We need the upper front of a toy robot's head, 100,000 a year. Datum: x from the head's mid-plane, y rearward from the wheel axle, z up from the floor.

It slides on from the front, over a lens that is already fitted. Three raised panes of the lens must show: one at the brow, x ±15, y -33 to -22.6, and one at each temple, y -27 to 4, z 134 to 145. Below, it meets the face and ears along a line that is level at z 132.5 up to y -10, then rises through (5, 142.3) to (16, 149.6). Behind, it meets the head back at y 16. Two 2.3 x 8 tapping screws come from there at x ±21.8, z 147, with their heads seated at y 17.5; round each is a socket 4.8 across and 1 deep. The 385 g robot may fall 0.75 m onto this part.

A fall brings 0.385 × 9.81 × 0.75 = 2.8 J, so I want a tough plastic that also gives a good visible surface: ABS, injection moulded with a 1.5 mm wall. Shallow domed facets with 1.2 mm blends form the outside, with a panel raised 0.2 mm on the roof.

The part is drawn front to back, the way it slides on. The panes stand in its path, so ordinary windows would catch on them. I therefore let the rear edge of each window run out under a lip, and this run-out flares toward the rear. The same shape spares the mould any slides: the core draws out to the rear from under the lips, the cavity forms their front edges, and the two shut against each other in all three windows.

Two bosses, 4.6 mm across, enter the sockets at the back. With a 1.5 mm floor under its head, each screw has 6.5 mm left for the boss. The pilots are 1.85 mm and run 16 mm deep, which also cores the bosses. A rib under the roof ends at the rear edge, where the gate mark is hidden.

CAD program (CadQuery, mm):

```python
"""Helmet."""

from math import cos, copysign, radians, sin, sqrt, tan
import cadquery as cq

DRAFT = 1.0
SLOPE = tan(radians(DRAFT))
EASE = 0.6 * SLOPE  # the draft of ribs, bosses and holes
SCREW_PILOT = 1.85
SCREW_L = 8
BOSS_D = 4.6
HELMET_WALL = 1.5
BRIM_END = -10
HELMET_END = 16
HELMET = [  # its facets, each a shallow dome: a point on it, the angles by which it is turned aside and tilted up, its radius
    ((0, -36.3, 135.6), 0, -9, 50),  # front band
    ((0, -35.4, 141), 0, 33, 56),  # chamfer over the band
    ((15.6, -33.3, 135.6), 29, -4, 70),  # corner of the band
    ((12.6, -33.3, 141.4), 30, 35, 150),  # corner of the chamfer
    ((25.3, -12, 139), 69.5, 14.7, 250),  # temple
    ((21, -12, 148), 60, 46.5, 160),  # chamfer over the temple
    ((0, -12, 150.9), 0, 75.5, 125)]  # roof
HELMET_BLEND, CROWN_PANEL, CROWN_STEP = 1.2, [(12.5, -8.5), (19.5, 18)], 0.2  # x, y of one half of the raised panel on the roof
EAR_TOP = [(-15.7, 128.8), (5, 142.3), (6.5, 142.4), (31.5, 161.4)]  # y, z: the line on which ear and helmet meet
BROW_WINDOW = [(15.4, -14), (15, -22.6), (13, -28.4), (10.8, -31.8), (6, -33), (0, -33.4)]  # x, y, one half, with its run-out behind
TEMPLE_WINDOW = [(14, 146), (4.2, 145.1), (-4, 144.3), (-11, 143.2), (-27.4, 139.6), (-26.1, 134.2), (-11.9, 133.8), (14, 133.1)]  # y, z, the same
BROW_LIP, TEMPLE_LIP = 0.8, [(26.2, 132), (28.6, 146.5)]  # the helmet slides over their rear edges, which run out under a lip (x, z at y = 0)
HEAD_SCREW = (21.8, 147, HELMET_END)  # x, z, y at which the bosses meet
GATE_RIB = (1.4, 149.2)  # the helmet is gated on the end of a rib under its roof, which looks into the hollow head back: width, foot z


def faceted(plane, start, first, end, last):
    """A solid with straight flanks between two polygons, at two offsets from a plane."""
    return (
        cq.Workplane(plane)
        .workplane(offset=start).polyline(first).close()
        .workplane(offset=end - start).polyline(last).close()
        .loft(ruled=True)
    )


def block(x0, x1, y0, y1, z0, z1):
    """A box between two corners."""
    return cq.Workplane(origin=(x0, y0, z0)).box(x1 - x0, y1 - y0, z1 - z0, centered=False)


def post(x, z, start, end, d, d_end):
    """A round post or hole that runs forward along y, d across at start and d_end at end."""
    return cq.Workplane(obj=cq.Solid.makeCone(d / 2, d_end / 2, start - end, cq.Vector(x, start, z), cq.Vector(0, -1, 0)))


def fin(points, plane, start, end):
    """A convex rib or pocket between two offsets from a plane, which widens from start to end."""
    return faceted(plane, start, points, end, shrunk(points, -abs(end - start) * EASE))


def shrunk(points, by):
    """A polygon with each side moved in."""
    sides = list(zip(points, points[1:] + points[:1]))
    turn = copysign(1, sum(a[0] * b[1] - b[0] * a[1] for a, b in sides))
    normals = [cq.Vector(a[1] - b[1], b[0] - a[0], 0).normalized() * turn for a, b in sides]
    shifts = [(m + n) * (by / (1 + m.dot(n))) for m, n in zip(normals[-1:] + normals, normals)]
    return [(p[0] + s.x, p[1] + s.y) for p, s in zip(points, shifts)]


def oblong(u0, u1, v0, v1):
    """The corners of a rectangle."""
    return [(u0, v0), (u1, v0), (u1, v1), (u0, v1)]


def both_ways(half):
    """A polygon from its half on +x."""
    return half + [(-x, v) for x, v in reversed(half) if x]


def dome(at, turn, tilt, radius, inset=0.0):
    """The ball of which a facet of the helmet is a part."""
    a, t = radians(turn), radians(tilt)
    out = cq.Vector(cos(t) * sin(a), -cos(t) * cos(a), sin(t))
    plane = cq.Plane(origin=cq.Vector(*at) - out * radius, xDir=out * -1, normal=cq.Vector(cos(a), sin(a), 0))
    return cq.Workplane(plane).sphere(radius - inset)


def helmet(inset=0.0):
    """A block trimmed to the helmet's facets."""
    trimmed = block(-40, 40, -40, HELMET_END + 3, 124, 160)
    for at, turn, tilt, radius in HELMET:
        for side in (1, -1) if turn else (1,):
            trimmed = trimmed.intersect(dome((side * at[0], *at[1:]), side * turn, tilt, radius, inset))
    return trimmed


def ear_z(y):
    """The height of the ears' top face."""
    k = min(max(sum(p[0] < y for p in EAR_TOP), 1), len(EAR_TOP) - 1)
    (y0, z0), (y1, z1) = EAR_TOP[k - 1:k + 1]
    return z0 + (y - y0) * (z1 - z0) / (y1 - y0)


def ear_line(start, end, lift=0.0):
    """The ears' top face (y, z) between two stations."""
    return [(y, ear_z(y) + lift) for y in (start, *(y for y, _ in EAR_TOP[1:-1] if start < y < end), end)]


def helmet_zone(lift=0.0):
    """All that lies above the brim and the ears, as far back as the helmet reaches."""
    front = BRIM_END - 45
    points = [(front, ear_z(BRIM_END) + lift - 45 * EASE), *ear_line(BRIM_END, HELMET_END, lift), (HELMET_END, 180), (front, 180)]
    return cq.Workplane("YZ", origin=(-60, 0, 0)).polyline(points).close().extrude(120)


def brow_window():
    """The brow window, with the run-out under its lip."""
    outline = both_ways(BROW_WINDOW)
    way = faceted("XY", 139, shrunk(outline, 0.05), 170, shrunk(outline, -0.3))
    (_, y, z), _, tilt, radius = HELMET[-1]
    edge, y, z = BROW_WINDOW[1][1], y + radius * cos(radians(tilt)), z - radius * sin(radians(tilt))
    r = sqrt((radius - BROW_LIP) ** 2 - (edge - y) ** 2)
    under = cq.Solid.makeCone(r - 15 * SLOPE, r + 15 * SLOPE, 30, cq.Vector(0, edge - 15, z), cq.Vector(0, 1, 0))
    return way.cut(block(-20, 20, edge, 0, 135, 165).cut(under))


def temple_window():
    """The left temple window, with the run-out under its lip."""
    way = fin(TEMPLE_WINDOW, "YZ", 16, 46)
    (y0, z0), (y1, z1) = TEMPLE_WINDOW[-2], TEMPLE_WINDOW[1]
    edge = [(y0 + t * (y1 - y0), z0 + t * (z1 - z0)) for t in (-0.2, 1.2)]
    behind = (
        cq.Workplane("YZ", origin=(10, 0, 0))
        .polyline([*edge, (20, edge[1][1]), (20, edge[0][1])]).close()
        .extrude(35)
    )
    front, rear = ([(x + run * SLOPE, z) for x, z in TEMPLE_LIP] + [(10, z) for _, z in TEMPLE_LIP[::-1]] for run in (-30, 20))
    return way.cut(behind.cut(faceted("XZ", 30, front, -20, rear)))


def make_helmet():
    x, z, y = HEAD_SCREW
    top = helmet().edges("not(>Y or <Z)").fillet(HELMET_BLEND)
    panel = cq.Workplane(origin=(0, 0, 148)).polyline(both_ways(CROWN_PANEL)).close().extrude(12)
    top = top.union(dome(*HELMET[-1], -CROWN_STEP).intersect(panel))
    top = top.intersect(helmet_zone(0.1).union(block(-x - 2.7, x + 2.7, 0, y, z - 2.7, 160)))

    # the hollow, less the bosses and ribs that stand in it
    boss = post(x, z, y + 0.5, -25, BOSS_D, BOSS_D + (y + 25.5) * 2 * EASE)
    web = fin(oblong(x - 0.7, x + 0.7, z, z + 10), "XZ", 3.2 - y, 25)
    gate = fin(oblong(-GATE_RIB[0] / 2, GATE_RIB[0] / 2, GATE_RIB[1], 160), "XZ", -y - 0.5, 15)
    hollow = helmet(HELMET_WALL).cut(gate)
    for rib in (boss, web):
        hollow = hollow.cut(rib).cut(rib.mirror("YZ"))
    top = top.cut(hollow)

    # the three windows
    core = helmet(HELMET_WALL + 0.3)
    temple = temple_window().cut(core)
    top = top.cut(brow_window().cut(core)).cut(temple).cut(temple.mirror("YZ"))

    depth = 2 * SCREW_L + 0.2
    pilot = post(x, z, y + 0.2, y - 2 * SCREW_L, SCREW_PILOT, SCREW_PILOT - depth * 2 * EASE)
    return top.cut(pilot).cut(pilot.mirror("YZ"))


result = make_helmet()
```
